Dust enters a drone's suction tool through this removable front piece, which the crew pulls off by hand to empty the cup behind it. From the shoulder where it meets the cup, it enters a bore 42.5 mm across and 20 mm deep, sealed by an O-ring of 37 x 3 mm, and two screws come in from opposite sides 6 mm behind the shoulder through 3.4 mm holes in the cup. In front it carries a sponge lip, 38 mm outside, 32 mm inside and 26 mm long, bonded at its foot only, whose mouth lies 74 mm ahead of the shoulder and must settle on walls up to 10 degrees off square; the mouth holds with 13 N or carries 0.5 kg, and three nozzles are made a year.

The lip decides the front end. On a 38 mm circle, 10 degrees off square takes 38 x tan 10° = 6.7 mm of give. I therefore end the lip's 32 mm seat after 19 mm, which keeps its hard end 7 mm behind the mouth. No glue may go on the seat: bonded at its foot only, the sponge slides there and gives over its whole 26 mm, a squeeze of 26%, while the front 7 mm alone would have to shrink to 0.3 mm. A 28 mm bore runs through the seat with a 2 mm wall.

Behind it the body is 44 mm across and hollowed to 38 mm, which keeps 3 mm walls and little weight at the tip of an arm. That hollow is wider than both its ends, so the piece is printed in PA12 powder.

The spigot is 42 mm across, with 0.25 mm on each side in the cup. Its groove is 3.8 mm wide and 37.8 mm at the bottom, 14 mm behind the shoulder. It squeezes the O-ring from 3 to 2.35 mm. Two 2.3 mm pilot holes take 2.9 mm tapping screws.

Two outer rings, 60 and 50 mm across, carry tabs for the fingers, so the nozzle can be twisted and pulled against the O-ring's grip.

The model, in OpenSCAD:

```openscad
// Nozzle.

$fn = 96;

PILOT_D = 2.3;  // for 2.9 tapping screws in nylon
NOZZLE_D = 44;
NOZZLE_BORE = 28;
NOZZLE_SPIGOT = 20;
NOZZLE_L = 48;
NOZZLE_SCREW_Z = -6;
O_RING = [37, 3];
O_RING_GROOVE = [37.8, 3.8];
O_RING_Z = -14;
NOZZLE_RINGS = [[60, 22, 26], [50, 38, 44]];  // diameter, from, to
LIP_SEAT = [32, 19];

bore = NOZZLE_BORE / 2;
spigot = NOZZLE_D / 2 - 1;
seat = LIP_SEAT[0] / 2;
tip = NOZZLE_L + LIP_SEAT[1];

module slot(length, width) {
    hull()
        for (side = [-1, 1])
            translate([side * (length - width) / 2, 0])
                circle(d = width);
}

module body() {
    rotate_extrude()
        polygon([
            [bore + 1, -NOZZLE_SPIGOT],
            [spigot - 0.6, -NOZZLE_SPIGOT],
            [spigot, 0.6 - NOZZLE_SPIGOT],
            [spigot, 0],
            [NOZZLE_D / 2 + 2, 0],
            [NOZZLE_D / 2, 4],
            [NOZZLE_D / 2, NOZZLE_L],
            [seat, NOZZLE_L],
            [seat, tip - 0.6],
            [seat - 0.6, tip],
            [bore, tip],
            [bore, NOZZLE_L - 4],
            [NOZZLE_D / 2 - 3, NOZZLE_L - 10],
            [NOZZLE_D / 2 - 3, 6],
            [bore + 1, 0]
        ]);
}

module ring(d, start, end) {
    rotate_extrude()
        polygon([
            [NOZZLE_D / 2 - 1, start],
            [d / 2 - 1, start],
            [d / 2, start + 1],
            [d / 2, end - 1],
            [d / 2 - 1, end],
            [NOZZLE_D / 2 - 1, end]
        ]);
}

// A tab that points outward from the rim of a ring.
module tab(ring, angle, length, width) {
    rotate([0, 0, angle])
        translate([ring[0] / 2, 0, ring[1] + 1])
            linear_extrude(ring[2] - ring[1] - 2)
                slot(length, width);
}

difference() {
    union() {
        body();
        for (r = NOZZLE_RINGS)
            ring(r[0], r[1], r[2]);
        for (angle = [-20, 160])
            tab(NOZZLE_RINGS[0], angle, 12, 10);  // finger tabs
        tab(NOZZLE_RINGS[1], 190, 10, 7);  // the front ring's tab
    }

    // O-ring groove
    rotate_extrude()
        translate([O_RING_GROOVE[0] / 2, O_RING_Z - O_RING_GROOVE[1] / 2])
            square([O_RING[1], O_RING_GROOVE[1]]);

    // screw pilots, through both sides of the spigot
    translate([0, 0, NOZZLE_SCREW_Z])
        rotate([90, 0, 0])
            cylinder(d = PILOT_D, h = NOZZLE_D, center = true);
}
```
